Crews start a drone's engine by pressing the rubber cup of a hand-held electric starter on to the front of the propeller shaft. The cup grips cones between 30 and 50 across and gives up to 10 N m. This piece is what it grips.

The shaft has a right-hand M10 × 1.25 thread and turns anticlockwise seen from the front, so starting tends to unscrew whatever sits on it. A washer 40 across lies on the propeller. In front of that is the propeller's nut, 16 across flats and 8.4 high, and the thread goes on for 12.6 beyond the nut. The piece must come off by hand tool to change a propeller; 300 are needed a year.

Starting works against the thread, so the cap must be locked. I let it jam against the propeller's nut like a second nut, at 25 N m, well above the starter's 10.

It is turned from 6061-T6. A well 24 across and 8 deep swallows the nut. As the nut is 8.4 high, the cap seats on it and stays 0.4 clear of the washer. The M10 × 1.25 thread is 14 long and uses all 12.6 of the free shaft. In front of it the cap is bored out to 24 again, since the shaft ends there.

The outside starts with a rim 46 across and 8 wide, then tapers to 34 over the next 21.5, inside the cup's range. The cap is 31 long.

Two 4 mm holes, 5 deep, lie opposite each other in the rim for a pin spanner. At 25 N m each pin pushes with about 610 N at the middle of its hole's depth, which is 30 MPa on the hole.

The model, in CadQuery:

```python
"""Starter cap."""

import cadquery as cq

SHAFT_D = 10
CAP_L = 31
CAP_D = (46, 34)
CAP_RIM = 8
SIDES = (1, -1)

CAP_SEAT, CAP_WELL = 8, CAP_L - 9
CAP_PROFILE = ((12, 0), (CAP_D[0] / 2, 0), (CAP_D[0] / 2, CAP_RIM), (CAP_D[1] / 2, CAP_L - 1.5), (CAP_D[1] / 2 - 2, CAP_L), (12, CAP_L), (12, CAP_WELL),
               (SHAFT_D / 2, CAP_WELL), (SHAFT_D / 2, CAP_SEAT), (12, CAP_SEAT))
CAP_HOLES = (4, 5)  # a pin spanner jams it against the nut at 25 N m

cap = cq.Workplane("XZ").polyline(CAP_PROFILE).close().revolve(360, (0, 0, 0), (0, 1, 0))

hole_d, hole_depth = CAP_HOLES
for s in SIDES:
    hole = (
        cq.Workplane("YZ", origin=(s * CAP_D[0] / 2, 0, CAP_RIM / 2))
        .circle(hole_d / 2)
        .extrude(-s * hole_depth)
    )
    cap = cap.cut(hole)

result = cap
```
